This foot fixes a sealed underwater arm to its vehicle, carries the first turning joint and takes in the supply cable. Heights start at the host plate.

- Host: twelve M6 on a 157 mm circle; two 6 mm pins, 7 mm high, on a 140 mm circle at 15° and 225° from one bolt.
- Fixed joint hub: 56 mm bore from z 67 to its floor at z 82.5. Eight M8 on a 40 mm circle, from 22.5°, reach 15.3 mm below that floor; two 5 mm pins on a 46 mm circle at 0° and 135° reach 5 mm. Cable bore 20 mm.
- A 125 mm housing turns above z 67.
- Bottom closure: 103.9 mm plug, 125 × 5 mm flange seated at z 10, six M4 on a 115 mm circle.
- Dry room for cable coils, 100 mm across and 38 mm high, above z 17.
- Side fittings: M16 × 1.5 connector, M10 × 1 valve, M5 anode with 8 mm stud; seal faces up to 28 mm.
- Hull bond: a ring terminal on bare metal on the dry room's roof, on a 40 mm circle at 90°; its M2.5 screw reaches 4.2 mm into the roof.
- 250 N m peak, sea water at 20 bar.
- 60 a year.

Nearly every interface is round about one axis, so I turn the base from 6061-T6 and drill the rest. It is hard anodised against the sea and painted outside. The anode's thread and the spot under the bond terminal stay bare, since anodising insulates.

The foot is 169 mm across, enough to carry the 157 mm bolt circle. Pockets 11 mm wide give the M6 heads a flat floor 6.5 mm up, and break out through the flare. Above it the waist is 139 mm.

The dry room is 104 mm across and ends at z 56. That leaves a 17.5 mm wall, where 20 bar makes only 2 × 2 × 69.5² / (69.5² − 52²) = 9 MPa of hoop stress at the bore. The thickness serves the side fittings: their flat faces lie 67.5 mm from the axis, with 15.5 mm of metal behind them. Connector and valve threads go through; the anode's is blind.

The top narrows to 125 mm at z 66.5, half a millimetre below the turning housing. A 55.9 mm spigot rises from it to z 82.5, solid round its 20 mm cable bore, so the M8 threads have depth.

The part in build123d (millimetres):

```python
"""Base."""

import math
from types import SimpleNamespace
from build123d import *

SHOULDER_HEIGHT = 159
SHOULDER_OFFSET = 164
SEAM = 0.5  # running gap between two links
SEAL_SLIP = 0.1
EDGE = 0.3
LEAD = 0.6
SEAL_WIDTH = 3.5
SEAL_SECTION = 4
CLIP_GROOVE = 0.9
CLIP_MARGIN = 0.9
BACKING = 2  # the ring behind the inner seal
THIN_BEARING = 4  # width of the 67 series
THIN_OUTSIDE = {12: 18, 15: 21, 17: 23, 20: 27, 25: 32}
PITCH = {2: 0.4, 2.5: 0.45, 3: 0.5, 4: 0.7, 5: 0.8, 6: 1, 8: 1.25}
CLEARANCE = {2: 2.4, 2.5: 2.9, 3: 3.4, 4: 4.5, 5: 5.5, 6: 6.6, 8: 9}
OUTPUT_SCREWS = 8
AIR = 0.5  # between what turns and what stands
PIN_ANGLES = (0, 135)
PIN_PLAY = 0.06
WAVE_ROOM = 1
LIP = 1
PLATE_PILOT = 1.5
PLATE_FLANGE = 3
SMALL_SCREW = 2.5
BOARD_SCREW_LENGTH = 5
RING_HUB = 3.5
READER_RIM = 3
READER = 1.6
BOARD = 1.6
CARRIER_FLANGE = 1
CARRIER_PILOT = 2.5
CARRIER_LENGTH = 5.5
CARRIER_TRAVEL, CARRIER_NUT = 0.6, 2  # the carrier can be set this far each way on its thread; its lock nut
STANDOFF = 5
HEAVY_WIRE = 2.2


def joint_size(**sizes):
    """One size of joint, with the stations along its axis: z = 0 is the housing's mouth, +z leads to the cover."""
    s = SimpleNamespace(**sizes)
    s.seal_seat = s.land + 2 * SEAL_SECTION
    s.outer_seal = CLIP_MARGIN + CLIP_GROOVE
    s.inner_seal = s.gland - BACKING - SEAL_WIDTH
    s.bearing_rear = s.gland + s.bearing_width
    s.hub_end = s.bearing_rear + s.nut
    s.boss_seat = s.hub_end + AIR + s.cup_wall - s.boss
    s.gear_rear = s.boss_seat + s.cup_length
    s.ledge = s.gear_rear - s.spline_width
    s.wave_seat = s.gear_rear - s.shaft_flange
    s.wall_front = s.gear_rear + WAVE_ROOM
    s.wall_rear = s.wall_front + LIP + THIN_BEARING
    s.stack_front = s.wall_rear + AIR + s.end_turns
    s.plate_front = s.stack_front + s.stack + s.end_turns + AIR
    s.case_end = s.plate_front + PLATE_PILOT
    s.plate_rear = s.case_end + PLATE_FLANGE
    s.brake_rear = s.plate_rear + s.brake_width
    s.tie_seat = s.gear_rear + s.case_flange if s.case < s.spline else s.plate_rear  # a slim case is held by its flange, a full one by long screws
    s.ring_seat = s.brake_rear - RING_HUB
    s.shaft_end = s.brake_rear - CARRIER_FLANGE
    s.carrier = s.shaft_end + AIR
    s.carrier_end = s.carrier + CARRIER_LENGTH
    s.tube_step = s.carrier + CARRIER_PILOT - CARRIER_TRAVEL
    s.tube_end = s.carrier_end + CARRIER_NUT
    s.reader = s.brake_rear + READER_RIM
    s.board = s.reader + READER + STANDOFF
    s.board_top = s.board + BOARD
    s.spigot_end = s.spigot_length - SEAM
    s.output_head = s.boss_seat + s.boss + s.tube_flange
    s.tail = s.shaft - 0.5
    s.flats = s.tail - 1
    s.ring_bore = s.flats - 0.5
    s.tube_tail = s.tube - 0.2
    s.tube_thread = s.tube - 1
    s.wave_bore = THIN_OUTSIDE[s.tube]
    s.ear_phase = 180 / s.ties + 60
    s.lead_angle = 180 - 180 / s.ties
    s.board_turn = s.lead_angle - 90  # the board's y points at the motor's leads
    return s


LARGE = joint_size(
    size=32, outside=125, blend=4, cover_screws=8, cover_circle=118, bore=113, cover_plate=10,
    gland=13, gland_bore=110, gland_thread=106, land=80, journal=70, bearing_outside=100, bearing_width=13, nut=4,
    spigot=56, spigot_length=16, passage=20, pin=5, pin_length=24, pin_foot=5, pin_circle=46, output_screw=8, output_length=35, output_circle=40,
    ratio=120, cup=81.3, cup_wall=0.7, cup_length=42, boss=3.2, boss_outside=54,
    spline=110, spline_width=14, spline_pilot=90, spline_pilot_length=3, ties=12, tie=5, tie_length=30, tie_circle=100,
    wave_width=9, wave_screw=3, wave_length=12, wave_circle=36, shaft=25, shaft_flange=3.5, shaft_flange_outside=44,
    tube=20, tube_bore=16.5, tube_flange=4, case=90, case_flange=5, ear_circle=85, stator=80, stator_bore=54, stack=16, end_turns=3.5,
    brake=66, brake_width=13, post_circle=58, board_outside=106, board_bore=22, wire=HEAVY_WIRE,
    watts=400, brake_torque=1.5, rated=130, peak=250, grams=dict(gear=890, motor=480, brake=240, bearing=350))
UNDER = 0.4  # a branch as wide as its barrel is this much thinner, so that the blend runs out
BASE_JOINT = SimpleNamespace(s=LARGE, front=92, rear=74, branch=LARGE.outside - UNDER)
SHOULDER = SimpleNamespace(s=LARGE, front=83, rear=62, branch=99, reach=80)
BASE_JOINT.reach = SHOULDER_OFFSET - SHOULDER.front - SEAM
FOOT, FOOT_RIM, WAIST, FLARE_TOP, WAIST_TOP = 169, 5.5, 139, 18, 50.5
FOOT_BOLTS, FOOT_CIRCLE, FOOT_BOLT, POCKET, POCKET_FLOOR = 12, 157, 6, 11, 6.5
BASE_TOP = SHOULDER_HEIGHT - BASE_JOINT.front - SEAM
FOOT_PIN, FOOT_PIN_DEPTH, FOOT_PIN_CIRCLE, FOOT_PIN_ANGLES = 6, 8, 140, (15, 225)
RECESS = 126
CLOSURE_FACE = 5
CLOSURE_FLANGE = 5
ROOM = 104
ROOM_TOP = 56
CLOSURE_SCREWS, CLOSURE_CIRCLE, CLOSURE_SCREW, CLOSURE_SCREW_LENGTH = 6, 115, 4, 12
CLOSURE_SEAT = CLOSURE_FACE + CLOSURE_FLANGE
PORT_HEIGHT = 34.5
PORT_FACE = 67.5
INLET = SimpleNamespace(angle=105, spot=28, thread=16, pitch=1.5)
VALVE = SimpleNamespace(angle=75, spot=20, thread=10, pitch=1)
ANODE = SimpleNamespace(angle=135, spot=28, thread=5, stud=8, outside=26, height=16)
BOND_CIRCLE = 40
BOND_ANGLE = 90
TERMINAL = SimpleNamespace(ring=5.5, sheet=0.8, tongue=2.5, length=9, barrel=3, barrel_length=4.5, axis=1.6)


def path(points):
    """Lays out a turned contour of (diameter, z) points. A third number breaks that corner: a chamfer, or a radius if it is negative.
    Gives (diameter, z, radius) points, where radius is that of the arc which ends there: positive if it turns left."""
    out = []
    for k, (d, z, *corner) in enumerate(points):
        if not corner:
            out.append((d, z, 0))
            continue
        here = Vector(d / 2, z)
        back, ahead = ((Vector(p[0] / 2, p[1]) - here).normalized() for p in (points[k - 1], points[(k + 1) % len(points)]))
        radius = max(-corner[0], 0)
        leg = radius / math.tan(math.radians(back.get_angle(ahead)) / 2) if radius else corner[0]
        start, end = here + back * leg, here + ahead * leg
        out += [(2 * start.X, start.Y, 0), (2 * end.X, end.Y, math.copysign(radius, ahead.cross(back).Z))]
    return out


def section(points, on=Plane.XZ):
    """The half section inside a closed contour, to revolve."""
    laid = path(points)
    with BuildSketch(on, mode=Mode.PRIVATE) as sketch:
        with BuildLine():
            for (d0, z0, _), (d1, z1, radius) in zip(laid, laid[1:] + laid[:1]):
                if radius:
                    RadiusArc((d0 / 2, z0), (d1 / 2, z1), -radius)
                elif math.hypot(d1 - d0, z1 - z0) > 1e-6:
                    Line((d0 / 2, z0), (d1 / 2, z1))
        make_face()
    return sketch.sketch


def round_about(circle, count, phase=0):
    return [(circle / 2 * math.cos(a), circle / 2 * math.sin(a)) for a in (math.radians(phase + 360 * k / count) for k in range(count))]


def at_angles(circle, angles, up=1):
    """Uneven spots, as they lie on a face that looks up or down."""
    return [round_about(circle, 1, up * angle)[0] for angle in angles]


def side_face(radius, angle, z):
    """The face that looks outward from the z axis at this angle."""
    way = Vector(*round_about(2, 1, angle)[0])
    return Plane(way * radius + Vector(0, 0, z), x_dir=(0, 0, 1), z_dir=way)


def level(z, up=1):
    """The face at this height that looks up or down; x stays x."""
    return Plane((0, 0, z), x_dir=(1, 0, 0), z_dir=(0, 0, up))


def plain(face, spots, d, depth, through=True, reamed=False):
    """A pattern of holes that enter `face`; depth is that of the full diameter."""
    return SimpleNamespace(face=face, spots=spots, d=d, depth=depth, through=through, reamed=reamed, pitch=None, flat=False)


def tapped(face, spots, d, engaged, through=False, pitch=None):
    """Tapped holes: the thread goes two pitches past the screw's tip."""
    pitch = pitch or PITCH[d]
    depth = engaged if through else round(engaged + 2 * pitch, 1)
    return SimpleNamespace(face=face, spots=spots, d=d, depth=depth, through=through, reamed=False, pitch=pitch, flat=False)


def sunk(face, spots, d, depth):
    return SimpleNamespace(face=face, spots=spots, d=d, depth=depth, through=False, reamed=False, pitch=None, flat=True)


def drilled_depth(h):
    """How deep the drill's full diameter goes."""
    return h.depth + (0 if h.through else 2 * h.pitch if h.pitch else 1 if h.reamed else 0)


def drill_size(h):
    return round(h.d - h.pitch, 2) if h.pitch else round(h.d - (0.1 if h.d <= 3 else 0.2), 1) if h.reamed else h.d


def hole(h):
    """One hole of a pattern as a cutter below z = 0, with the point that the drill leaves."""
    core, deep = drill_size(h), drilled_depth(h)
    if h.through or h.flat:
        return Solid.make_cylinder(h.d / 2, h.depth, level(0, -1))
    point = core / 2 / math.tan(math.radians(70))
    contour = [(0, 0), (h.d, 0), (h.d, -h.depth), (core, -h.depth), (core, -deep), (0, -deep - point)]
    return Solid.revolve(section(contour).face(), 360, Axis.Z)


def holes(patterns):
    """The cutters of these hole patterns, each in its place, to subtract from the part that is being built."""
    return [h.face.location * Pos(*spot) * cutter for h in patterns for cutter in [hole(h)] for spot in h.spots]


def spigot_contour(s):
    """From the link's face to the spigot's end, in the frame of the joint that it enters."""
    return [(s.spigot - SEAL_SLIP, -SEAM), (s.spigot - SEAL_SLIP, s.spigot_end, LEAD)]


def spigot_holes(s, frame=Location()):
    end = Plane(frame * level(s.spigot_end).location)
    return [tapped(end, round_about(s.output_circle, OUTPUT_SCREWS, 180 / OUTPUT_SCREWS), s.output_screw, s.output_length - s.output_head + s.spigot_end),
            plain(end, at_angles(s.pin_circle, PIN_ANGLES), s.pin + PIN_PLAY, s.pin_foot + AIR, through=False, reamed=True)]


BASE_JOINT_AT = Pos(0, 0, BASE_TOP + SEAM)


def base_contour():
    spigot = [(d, z + BASE_TOP + SEAM, *corner) for d, z, *corner in spigot_contour(LARGE)]
    return [(RECESS, 0, LEAD), (FOOT, 0, EDGE), (FOOT, FOOT_RIM, -1), (WAIST, FLARE_TOP, -4), (WAIST, WAIST_TOP, -3), (LARGE.outside, BASE_TOP), *spigot,
            (LARGE.passage, BASE_TOP + LARGE.spigot_length, LEAD), (LARGE.passage, ROOM_TOP, 2), (ROOM, ROOM_TOP, -3), (ROOM, CLOSURE_SEAT, LEAD), (RECESS, CLOSURE_SEAT)]


def foot_holes():
    spots = round_about(FOOT_CIRCLE, FOOT_BOLTS)
    return [sunk(level(FLARE_TOP), spots, POCKET, FLARE_TOP - POCKET_FLOOR), plain(level(0, -1), spots, CLEARANCE[FOOT_BOLT], POCKET_FLOOR)]


def closure_seat_holes():
    return [tapped(level(CLOSURE_SEAT, -1), round_about(CLOSURE_CIRCLE, CLOSURE_SCREWS, 30), CLOSURE_SCREW, CLOSURE_SCREW_LENGTH - CLOSURE_FLANGE)]


def foot_pin_holes():
    return [plain(level(0, -1), at_angles(FOOT_PIN_CIRCLE, FOOT_PIN_ANGLES, -1), FOOT_PIN, FOOT_PIN_DEPTH, through=False, reamed=True)]


def bond_holes():
    return [tapped(level(ROOM_TOP, -1), at_angles(BOND_CIRCLE, [BOND_ANGLE], -1), SMALL_SCREW, BOARD_SCREW_LENGTH - TERMINAL.sheet)]


def port_holes(port, angle):
    """The spot face and thread of a port that looks this way; the anode's is blind."""
    face, deep = side_face(PORT_FACE, angle, PORT_HEIGHT), WAIST / 2 + 1 - PORT_FACE
    thread = tapped(face, [(0, 0)], port.thread, port.stud) if port is ANODE else tapped(face, [(0, 0)], port.thread, PORT_FACE - ROOM / 2 + 1, through=True, pitch=port.pitch)
    return [sunk(face.offset(deep), [(0, 0)], port.spot, deep), thread]


def base_patterns():
    return foot_holes() + foot_pin_holes() + spigot_holes(LARGE, BASE_JOINT_AT) + closure_seat_holes() + bond_holes() + [h for port in (INLET, VALVE, ANODE) for h in port_holes(port, port.angle)]


contour = base_contour()
grooves = []
patterns = base_patterns()

with BuildPart() as piece:
    revolve(section(contour), Axis.Z)
    for groove in grooves:
        revolve(section(groove), Axis.Z, mode=Mode.SUBTRACT)
    if patterns:
        add(holes(patterns), mode=Mode.SUBTRACT)

result = piece.part
```
